Track tension is set by sliding an idler axle along slotted side plates. At each end of the axle, a block links it to an M8 set screw. 240 blocks are needed a year. Distances are from the axle's centre; rearward increases tension.

- The block lies in the 4 mm space between the axle's 20 mm shoulder and the plate. A 12 mm spigot, 3.5 mm long, enters it.
- The plate is 5 mm thick. The set screw lies in its mid-plane and pushes on an end face 10 to 31 mm behind the axle, depending on adjustment.
- That face is the end of a slot 8.5 mm high and 2.5 mm deep. Behind the slot, the plate's recess is 20 mm high.
- Tensioning takes 300 N per block. Afterwards a clamp screw squeezes axle, block and plate with 11 kN.
- A jam nut locks the set screw.
- Mud and water.

The screw must act in the plate's plane while the block lies beside it, so the part is an L. It is sawn from 304 flat bar and milled; stainless keeps the thread from rusting in mud. The set screw is stainless too and could gall in it, so it is fitted with anti-seize paste.

The base is 4 mm thick to fill the space. Base and leg are 18 mm high, so that the leg slides in the recess. The leg starts 34 mm behind the axle, 3 mm beyond the farthest push face and 0.5 mm clear of the plate where the recess narrows to the slot. It is 8 mm long, giving one diameter of M8 thread and a flat seat for the jam nut.

The screw is thicker than the plate and would foul the base by 1.5 mm. A groove 10 mm wide and 2 mm deep clears it by 0.5 mm.

The spigot hole is 12.2 mm. Beside it, 300 N with a 4.5 mm offset gives about 100 MPa. The short spigot stays below the block's face, so the clamp squeezes the block.

The model, in CadQuery:

```python
"""Adjuster block. Lies between the axle's shoulder and the plate, on z = 0; its leg reaches round the plate's end and carries the set screw."""

import cadquery as cq

PLATE_T = 5
AXLE_SPIGOT = (12, 3.5)
BLOCK_T, BLOCK_H, BLOCK_NOSE, BLOCK_REACH, BLOCK_LEG = 4, 18, 10, 34, (8, 14)  # nose and reach count from the axle; the leg's length and width
BLOCK_GROOVE = (10, 2, BLOCK_REACH - 6)  # room for the set screw, which is thicker than the plate: width, depth, length between centres

BLOCK_HOLE = AXLE_SPIGOT[0] + 0.2

rear, (leg_l, leg_w), (width, depth, length) = -BLOCK_REACH - BLOCK_LEG[0], BLOCK_LEG, BLOCK_GROOVE
corner = (rear, 0, -BLOCK_T)
leg = cq.Workplane("XY", origin=corner).box(leg_l, BLOCK_H, leg_w, centered=(False, True, False))
block = (
    cq.Workplane("XY", origin=corner)
    .box(BLOCK_NOSE - rear, BLOCK_H, BLOCK_T, centered=(False, True, False))
    .union(leg)
    .copyWorkplane(cq.Workplane("XY"))
    .circle(BLOCK_HOLE / 2)
    .cutBlind(-BLOCK_T)
    .copyWorkplane(cq.Workplane("XY", origin=(-length / 2, 0, 0)))
    .slot2D(length + width, width)
    .cutBlind(-depth)
    .copyWorkplane(cq.Workplane("YZ", origin=(rear, 0, PLATE_T / 2)))
    .circle(8 / 2)  # M8
    .cutBlind(-rear - length)
)

result = block
```
